Job: hang an upright stand rod on the end of a level frame arm. Datum: the arm's axis.

- The arm ends in a 12.66 mm journal, 16 mm long, behind a larger shoulder.
- The stand is a solid rod of 42CrMo4 steel, 12.7 mm across, that leaves downward at a right angle from the middle of the journal. The joint to it is permanent.
- The stand may neither swing round the arm nor slide off, but must come off for transport.
- Should the trainer lean on one stand, 350 N comes up the rod.
- There are four stands on each machine, so 80 of these a year.

A short ring does this: 22 mm outside, 16 mm wide to match the journal, and 12.7 mm in the bore. I turn it from S355 bar, which welds readily. The rod's 42CrMo4 does not: it hardens and can crack beside the weld, so the joint is preheated to about 250 °C and cooled slowly.

The rod needs a square seat, so a flat-bottomed pocket of 12.8 mm is milled into the side, 8.8 mm from the axis. At that depth it just cuts a full flat for the rod's end and leaves 2.4 mm of metal over the bore. The bore is reamed after welding, because the heat would pull it out of round.

A 5 mm spring pin passes through ring and journal. Its hole runs at right angles to the rod, clear of the weld. The 22 mm diameter hides a 20 mm pin completely, and a punch drives it out again.

CAD program (build123d, mm):

```python
"""Rod eye."""

import math
from typing import NamedTuple
from build123d import *

def tan(degrees):
    return math.tan(math.radians(degrees))


ROD = 12.7
SOCKET = 12.8  # takes a rod
EDGE = 0.5  # lead-in chamfers
PIN_D = 5
EYE_D, EYE_W, EYE_SEAT = 22, 16, 8.8  # rings on the rods' ends; a rod seats this far from the axis
PITCH = {4: 0.7, 5: 0.8, 6: 1, 8: 1.25, 12: 1.25, 12.7: 1.27, 20: 1}  # ISO coarse threads to M8; M12 x 1.25, 1/2-20 UNF, M20 x 1
UP = (Align.CENTER, Align.CENTER, Align.MIN)
POINT = 1 / tan(59) / 2  # length of a drill's point, in diameters


class Bore(NamedTuple):
    at: tuple
    way: tuple
    d: float
    depth: float
    thread: float = 0  # length of a thread of size d
    mouth: float = 0  # diameter of a 90 degree countersink
    reamed: bool = False
    hand: int = 1  # -1: a left-hand thread


def cross_hole(z, across, d=PIN_D, x=0):
    """A pin's hole along Y, through a piece of that width."""
    return Bore((x, across / 2, z), (0, -1, 0), d, across + 1)


def drill(*bores):
    for bore in bores:
        core = bore.d - PITCH[bore.d] if bore.thread else bore.d
        with Locations(Plane(bore.at, z_dir=bore.way)):
            Cylinder(core / 2, bore.depth, align=UP, mode=Mode.SUBTRACT)
            with Locations((0, 0, bore.depth)):
                Cone(core / 2, 0, core * POINT, align=UP, mode=Mode.SUBTRACT)
            if bore.thread:
                Cylinder(bore.d / 2, bore.thread, align=UP, mode=Mode.SUBTRACT)
            if bore.mouth:
                Cone(bore.mouth / 2, 0, bore.mouth / 2, align=UP, mode=Mode.SUBTRACT)


def rod_socket(seat):
    """A flat seat on the -X side, in which a rod is welded."""
    with Locations(Plane((-seat, 0, 0), z_dir=(-1, 0, 0))):
        Cylinder(SOCKET / 2, ROD, align=UP, mode=Mode.SUBTRACT)


def ring(d, bore, length, edge=EDGE):
    with BuildPart() as piece:
        Cylinder(d / 2, length)
        Hole(bore / 2)
        chamfer(piece.edges().filter_by(GeomType.CIRCLE), edge)
    return piece.part


EYE_HOLES = [cross_hole(0, EYE_D)]

with BuildPart() as eye:
    add(ring(EYE_D, ROD, EYE_W))
    rod_socket(EYE_SEAT)
    drill(*EYE_HOLES)

result = eye.part
```
